Four transistors lie in a row under a converter's circuit board. Coil springs reach through the board and press them onto a heat sink. We need the part that holds the springs down.

Datum: the middle of the row, on the board's top face.
- Springs: 7 mm across, at ±10 and ±30 mm. At working length their tops are 9.1 mm above the board, and each pushes with 45 N for the product's whole life.
- Holding points: M4 threads in the earthed housing, below holes in the board at ±50 mm.
- Thin leads cross the row at 0 and at 20 mm to one side. Hold them at least 20 mm above the board, clear of its capacitors, with cable ties up to 3.6 mm wide.
- Room: 57 mm each way along the row, 9 mm to each side, 60 mm up. At one end a socket comes through the housing's wall, and from 45 mm outward leaves only 10 mm above the board.

The transistors switch up to 435 V, and it gets to about 100 °C there. Quantity: 80,000 a year.

This is a beam on two screws with 4 x 45 = 180 N pushing up at it for years, hot and close to live parts. PPS with 40% glass insulates the springs from the earthed screws and creeps little at 100 °C. It is injection moulded from one end, so that the fibres lie along the beam.

The plate is 111 x 14 x 2.5 mm, with two ribs 11.5 mm high. The moment in the middle is 90 x 50 - 45 x (30 + 10) = 2,700 N mm. Over about 128 mm³ at the tie windows that gives 21 MPa. The ribs slope down toward the screws, where the moment falls.

Feet 3 mm high and pockets 6.1 mm deep put the spring seats at 9.1 mm. The pockets are 7.6 mm wide at the mouth, so the springs go in freely.

Three bridges between the ribs carry the leads 21 mm above the board. They stand at 0 and ±20 mm, between the springs, so the clamp fits either way round.

The part in CadQuery (millimetres):

```python
"""Transistor clamp. A ribbed beam across the board, with a pocket for the spring of each transistor of a bridge. Tie bridges join its ribs, and keep the magnetics' leads off the board. z = 0 is the plate's underside, 3 above the board's top face."""

import math
import cadquery as cq

CLEAR = {3: 3.4, 4: 4.5, 5: 5.5, 6: 6.6}  # clearance holes
PCB = 1.6
DRAFT, ROOT_R = 1, 0.6  # mouldings
FET_GAP = 1.3
FET_PITCH, CLAMP_PITCH = 20, 100
CLAMP, CLAMP_FOOT, CLAMP_RIB = (CLAMP_PITCH + 11, 14, 2.5), (9, 3), (1.8, 11.5)
SPRING_L = 12
SPRING_HOLE = 7.6
TIE_BRIDGE, TIE_BAR, TIE_EYE, SHUT_OFF = (9, 3.5, 4), 1.6, (5, 4.8), 3.5  # moulded over a window, for ties to 3.6 wide
CLAMP_TIES = [(FET_PITCH * k, 0) for k in (-1, 0, 1)]  # between the springs
CLAMP_BRIDGE = (CLAMP[1] - 2 * CLAMP_RIB[0], TIE_BRIDGE[1], CLAMP_RIB[1] + TIE_BRIDGE[2])  # lifts the leads 5 clear of the capacitors


def tie_bridges(ties, t, size):
    """Stands a block on a plate of thickness t at each tie point; its eye leaves a bridge of it."""
    outline = cq.Sketch().push(ties).rect(size[1], size[0]).reset().vertices().fillet(ROOT_R)
    return cq.Workplane("XY", origin=(0, 0, t)).placeSketch(outline).extrude(size[2], taper=DRAFT)


def tie_eyes(ties, t, height):
    """The window in the plate and the way under the bridge, which one core pin forms."""
    top = t + height - TIE_BAR
    w, h = [size + 2 * top * math.tan(math.radians(SHUT_OFF)) for size in TIE_EYE]
    return cq.Workplane("XY").pushPoints(ties).rect(h, w).extrude(top, taper=SHUT_OFF)


(length, width, t), (foot, rise), (rib, rib_h) = CLAMP, CLAMP_FOOT, CLAMP_RIB
screws = [(s * CLAMP_PITCH / 2, 0) for s in (-1, 1)]
springs = [(FET_PITCH * (k - 1.5), 0) for k in range(4)]
end, crest, pocket = CLAMP_PITCH / 2 - 4, springs[-1][0] - 4, SPRING_L - FET_GAP - PCB - rise

plate = cq.Sketch().rect(length, width).vertices().fillet(3)
ribs = (
    cq.Workplane("XY", origin=(0, 0, t))
    .pushPoints([(0, s * (width / 2 - rib)) for s in (-1, 1)])
    .rect(2 * end, rib)
    .extrude(rib_h, taper=DRAFT / 2)
)
feet = cq.Workplane("XY").workplane(invert=True).pushPoints(screws).circle(foot / 2).extrude(rise, taper=DRAFT)
clamp = (
    cq.Workplane("XY")
    .placeSketch(plate)
    .extrude(t, taper=DRAFT)
    .union(ribs)
    .union(feet)
    .edges(cq.selectors.BoxSelector((-length / 2 + 4, -width / 2 + 0.5, -0.5), (length / 2 - 4, width / 2 - 0.5, t + 0.5)))
    .fillet(ROOT_R)
)

for s in (-1, 1):
    clamp = clamp.cut(
        cq.Workplane("XZ")
        .polyline([(s * crest, t + rib_h), (s * end, t + rib_h), (s * end, t + 3)])
        .close()
        .extrude(width, both=True)
    )

clamp = clamp.union(tie_bridges(CLAMP_TIES, t, CLAMP_BRIDGE)).cut(tie_eyes(CLAMP_TIES, t, CLAMP_BRIDGE[2]))

bosses = (
    cq.Workplane("XY", origin=(0, 0, t))
    .pushPoints(springs)
    .circle(SPRING_HOLE / 2 + rib)
    .extrude(pocket + rib - t, taper=DRAFT)
)
pockets = cq.Workplane("XY").pushPoints(springs).circle(SPRING_HOLE / 2).extrude(pocket, taper=DRAFT)
holes = cq.Workplane("XY", origin=(0, 0, -rise)).pushPoints(screws).circle(CLEAR[4] / 2).extrude(rise + t)

result = clamp.union(bosses).cut(pockets).cut(holes)
```
